- Where the two halves of a plastic hull meet at the stern, this piece covers the upright seam from inside and keeps it tight.
- Datum: the seam; heights count from the outside of the keel.
- Surface: the inner transom, in ASA 8 mm thick. Each half slopes 1.2° forward from the seam, so together they form a very shallow V.
- Flat width on each side before the hull's corner begins: about 12 mm at 40 mm height, 38 mm at 100 mm and more above.
- The seam ends under an overhang at 430 mm.
- Load: water pressure at up to 0.5 m depth, about 5 kPa, and the hull's working in waves.
- 60 a year.

Nearly flat walls allow a nearly free part: a strip routed from 8 mm ASA plate, with no forming tool. It must not be laser-cut: ASA this thick melts and chars, and its fumes hold hydrogen cyanide. It matches the skin's thickness, so the joint is as stout as the wall beside it, and the same plastic bonds well.

The strip is 60 mm wide, 30 mm on each half. It rests on its two long edges, and the shallow V leaves 30 x tan 1.2° = 0.6 mm at the seam, which the adhesive fills.

Near the keel the flat part of the transom runs out. Below 100 mm height the strip therefore narrows to 20 mm at its foot, at 40 mm, and stays off the rounded corner. It ends at 410 mm, short of the overhang.

That gives about 10,000 mm² of bond on each half, far more than the water pressure asks for.

CAD program (CadQuery, mm):

```python
"""Transom strap. x runs across from the seam, y up from 30 mm below the outside of the keel, z forward from the bonded face."""

import cadquery as cq

WALL = 8
TRANSOM_STRAP = [(10, 70), (30, 130), (30, 440)]

strap = (
    cq.Workplane("XY")
    .polyline(TRANSOM_STRAP + [(-x, z) for x, z in TRANSOM_STRAP[::-1]])
    .close()
    .extrude(WALL)
    .edges("|Z")
    .fillet(8)
)

result = strap
```
